We need the axle for the bevel-geared arm joints, 8 a year. It turns with the limb. Measure from the middle of the fork, positive toward the sensor.

Ball bearings with a 10 mm bore sit from 20 to 25 mm on both sides. A 0.5 mm shim goes inside each. The limb's lug is 8 mm thick, from -19 to -11, with a 12 mm bore, and must neither turn nor creep on the axle. It goes on from the negative end. The sensor's 4 mm shaft has a flat and comes in from the positive end as far as -1. It has to be locked to the axle from the side, but a gear wheel surrounds the axle from +4.6 onward.

At stall the gear pushes the limb with about 700 N, square to the axle, at +6.4, and 230 N toward the negative end. Indoors.

The gear force splits between the bearings, and the positive one takes 700 x 28.9 / 45 = 450 N. Beside the lug's stop, 31.5 mm away, that bends the axle with 14 N m. A 12 mm shaft, still solid there, sees about 85 MPa, which stainless 303 bears. It also turns cleanly and doesn't rust.

So the body is 12 mm, with 10 mm journals at both ends. Their steps lie at 19.5 mm, where the shims rest. The lug's seat is 0.04 mm oversize for a press fit, which also holds the push along the axle, and a collar 14 mm across and 2 mm wide stops the lug at -11.

A 4 mm bore, 27 mm deep, takes the sensor's shaft. The M3 set screw enters at +1.5, which is clear of the wheel and still on the shaft's flat.

It is turned from both ends, and only the set screw's hole needs a jig.

The part in CadQuery (millimetres):

```python
"""Pivot axle. For spread and elbow: the lug is pressed against the collar, and the potentiometer enters at +z."""

import cadquery as cq

SHIM = (10, 16, 0.5)
BEARINGS = {"6005": (25, 47, 12, 32, None), "6805": (25, 37, 7, 28.8, None), "6802": (15, 24, 5, 17.9, None), "6902": (15, 28, 7, 19.2, None),
            "F6805": (25, 37, 7, 28.8, (39, 1.5)), "F6800": (10, 19, 5, 12.8, (21, 1))}  # bore, outside, width, inner ring, flange
POT_SHAFT = (4, 12)
POT_LONG_SHAFT = 28
FORK = 21
PIVOT_SET_SCREW = 1.5
PIVOT_AXLE = 12
LUG_T = 8
LUG_AT = -15
PRESS = 0.04  # interference of an axle in its lug


def turned(*profile):
    """A body of revolution about z, from (diameter, z) points round its section."""
    return cq.Workplane("XZ").polyline([(d / 2, z) for d, z in profile]).close().revolve(360, (0, 0), (0, 1))


AXLE_STEP = FORK - 1 - SHIM[2]

journal, end, stop = BEARINGS["F6800"][0], FORK + 4, LUG_AT + LUG_T / 2
axle = turned((0, -end), (journal - 1, -end), (journal, 0.5 - end), (journal, -AXLE_STEP), (PIVOT_AXLE - 0.6, -AXLE_STEP), (PIVOT_AXLE + PRESS, 0.5 - AXLE_STEP), (PIVOT_AXLE + PRESS, stop), (PIVOT_AXLE + 2, stop),
              (PIVOT_AXLE + 2, stop + 2), (PIVOT_AXLE, stop + 2), (PIVOT_AXLE, AXLE_STEP), (journal, AXLE_STEP), (journal, end - 0.5), (journal - 1, end), (0, end))
axle = axle.cut(cq.Workplane("XY", origin=(0, 0, end)).circle(POT_SHAFT[0] / 2).extrude(-(POT_LONG_SHAFT - 1)))
axle = axle.cut(cq.Workplane("YZ", origin=(0, 0, PIVOT_SET_SCREW)).circle(3 / 2).extrude(PIVOT_AXLE))

result = axle
```
